This plate carries one sprung drive wheel of a platform truck and is pulled up flat against the truck's steel frame by four M10 screws from above. With x measured inward from the outer screws and y along the truck from the axle, the screws stand at x = 0 and 135, y = ±65, and 8 mm dowels at (0, 95) or (50, −65) locate it; below hang a 15 mm guide wall with M6 threads at x = 148.5, y = 0, ±24, ±48 and ±96, and two spring poles at x = 78, y = ±86, each with M6 threads 18 mm to either side in x. When the wheel bottoms, two 40 mm buffers at x = 82, y = ±30 strike the underside with 4.5 kN each, while the flats of the frame's tubes support the top over 46.4 < |y| < 83.6 and, under the side rail, over |x| < 18.6 for the plate's whole length; the opening runs from x = −37 to 162 and y = −110 to 110, and 60 plates are made a year.

Everything below hangs from this plate, yet its top must lie flat on the frame. All eleven M6 screws therefore go in from above with countersunk heads, and the plate is thick enough to sink them and still hold M10 threads: 12 mm.

It is 191 x 219 mm, milled from 6061-T6 and drilled in a jig, so that wall, poles and dowels keep their places to each other. In aluminium it weighs about 1.3 kg; steel of this size would weigh 3.8 kg.

The buffers strike about 16 mm short of the flats of the frame's cross tubes. That gives 4.5 kN x 16.4 mm = 74 N m, and over a buffer's 40 mm width about 77 MPa, well within the alloy's strength.

Both dowel holes are drilled in every plate. One plate then serves either side of the truck, with a dowel in whichever hole that side uses.

CAD program (CadQuery, mm):

```python
"""Mounting plate, drawn about the middle of its underside with x pointing outward: the outer M10 screws stand at x = 65.5."""

import cadquery as cq

CLEAR = {3: 3.4, 4: 4.5, 5: 5.5, 6: 6.6, 8: 9, 10: 11, 12: 13.5}  # ISO 273 medium
SINK = 2.24  # ISO 10642 head, in diameters
DECK_W = 1220
TUBE = 50
RAIL_X = (DECK_W - TUBE) / 2
MOUNT_XS = (450, RAIL_X)
MOUNT_Y = 65
DOWEL_D = 8
DOWEL_Y = 95
DOWEL_SLOT_X = 535
MOUNT_IN, MOUNT_OUT, MOUNT_L, MOUNT_T = 424, 615, 219, 12
WALL_T = 15
WALL_X = MOUNT_IN + 5 + WALL_T / 2
WALL_TOP_YS = (-96, -48, -24, 0, 24, 48, 96)  # clear of the inner M10 screws
POLE_X, POLE_Y, POLE_HEAD_HOLES = 507, 86, 36
BOTH = (1, -1)


def corners(a, b, x=0, y=0):
    return [(x + i * a / 2, y + j * b / 2) for i in BOTH for j in BOTH]


MOUNT_X = (MOUNT_IN + MOUNT_OUT) / 2
MOUNT_WALL_SINKS = [(WALL_X - MOUNT_X, y) for y in WALL_TOP_YS]
MOUNT_POLE_SINKS = corners(POLE_HEAD_HOLES, 2 * POLE_Y, POLE_X - MOUNT_X)
MOUNT_CART_TAPS = [(x - MOUNT_X, t * MOUNT_Y) for x in MOUNT_XS for t in BOTH]
MOUNT_DOWELS = [(RAIL_X - MOUNT_X, DOWEL_Y), (DOWEL_SLOT_X - MOUNT_X, -MOUNT_Y)]  # the left plate uses the first, the right one the second

plate = (
    cq.Workplane("XY")
    .box(MOUNT_OUT - MOUNT_IN, MOUNT_L, MOUNT_T, centered=(True, True, False))
    .edges("|Z")
    .fillet(3)
    .faces(">Z")
    .workplane(origin=(0, 0, MOUNT_T))
    .pushPoints(MOUNT_WALL_SINKS + MOUNT_POLE_SINKS)
    .cskHole(CLEAR[6], SINK * 6, 90)
    .pushPoints(MOUNT_CART_TAPS)
    .hole(10)
    .pushPoints(MOUNT_DOWELS)
    .hole(DOWEL_D)
)

result = plate
```
